A long, thin sensing rod must stand square on the inside of a joint's output flange. This part holds it there. Depths are from the flat roof of the flange's bore.

- Flange: bore 16.01 mm.
- Rod: end 3.015 mm thick and 6.3 mm long, pressed in, with a 4 mm shoulder at 6.5 mm.
- Wave spring: 13.2 mm inside, 16 mm outside. It presses toward the roof with up to 21 N and needs its seat at 1.7 mm.
- Ball bearing 688, 16 mm outside: in the same bore, from 3.2 mm. The spring stands on its outer ring.
- Motor shaft: starts at 3.5 mm and turns at 3,000 rpm. Its end has a recess 6 mm wide that reaches down to 7 mm.

Some grease gets here. The rod's far end is 79 mm from the roof, so any tilt shows there. 1,000 a year, one in each joint.

Tilt is the main risk, so the hub takes its direction from a broad face and grips the rod over some length. The rim is 15.96 mm across and is bonded flat against the roof. That seat is faced in the same clamping in which the bore is drilled and reamed, which makes it square to the bore. In a second clamping, on the 4.8 mm long nose, an error of 0.01 mm would become 0.16 mm at the rod's far end.

A nose 5.4 mm thick reaches into the shaft's recess, 0.3 mm clear a side and 0.5 mm short of its bottom. It brings the whole length to 6.5 mm, so the reamed 3 mm bore holds the rod over two diameters. A hub that ended at the shaft would have about half that.

The rim is 1.7 mm thick and forms the spring's seat. The spring presses the bond together instead of peeling it. Free-cutting steel turns cleanly at this size and keeps the press fit.

CAD program (FreeCAD, mm):

```python
"""Rod hub. Its face is bonded to the flange's roof and squares the rod, which it grips over two diameters; the wave spring bears on it.
The Z_ heights count from the joint's rear face, where the roof is at 87. The part's own z = 0 is the nose's end, and its face on the roof is at z = 6.5."""

import math
import FreeCAD as App
import Part
from FreeCAD import Vector

EDGE = 0.3  # broken edges and seams
FLOAT = 0.01  # play of a ball bearing's outer ring in its seat: G6
BOND = 0.05  # gap of a bonded seat
FRONT_BEARING = (8, 16, 5, 10.6)  # 688
Z_FRONT_BEARING = 78.8
WAVE_SPRING = (13.2, 16, 0.2, 1.5)  # bore, outside, strip, working height; 2.3 free, 19 N a mm: 15 N, or 9 to 21 N over the stack's 0.3 each way
Z_SPRING_SEAT = Z_FRONT_BEARING + FRONT_BEARING[2] + WAVE_SPRING[3]
Z_FLANGE_ROOF = 87
ROD_HEAD_D = 3
ROD_NOSE_D = 5.4
Z_ROD_HUB = 80.5


def outline(origin, *corners):
    """A turned outline as (diameter, z) about the piece's origin, from corners (diameter, height) or (diameter, height, chamfer)."""
    points = []
    for k, (d, z, *chamfered) in enumerate(corners):
        for other in (corners[k - 1], corners[(k + 1) % len(corners)]) if chamfered else ():
            share = chamfered[0] / math.hypot((other[0] - d) / 2, other[1] - z)
            points.append((d + (other[0] - d) * share, z + (other[1] - z) * share - origin))
        if not chamfered:
            points.append((d, z - origin))
    return points


def half_section(points):
    """The face that is revolved about z."""
    return Part.Face(Part.makePolygon([Vector(d / 2, 0, z) for d, z in points + points[:1]]))


FRONT_SEAT_D = FRONT_BEARING[1] + FLOAT
ROD_HUB_OUTLINE = outline(
    Z_ROD_HUB,
    (ROD_HEAD_D, Z_FLANGE_ROOF), (FRONT_SEAT_D - BOND, Z_FLANGE_ROOF, EDGE), (FRONT_SEAT_D - BOND, Z_SPRING_SEAT), (ROD_NOSE_D, Z_SPRING_SEAT),
    (ROD_NOSE_D, Z_ROD_HUB, EDGE), (ROD_HEAD_D, Z_ROD_HUB, EDGE))

hub = half_section(ROD_HUB_OUTLINE).revolve(Vector(0, 0, 0), Vector(0, 0, 1), 360)

result = hub
Part.show(result)
```
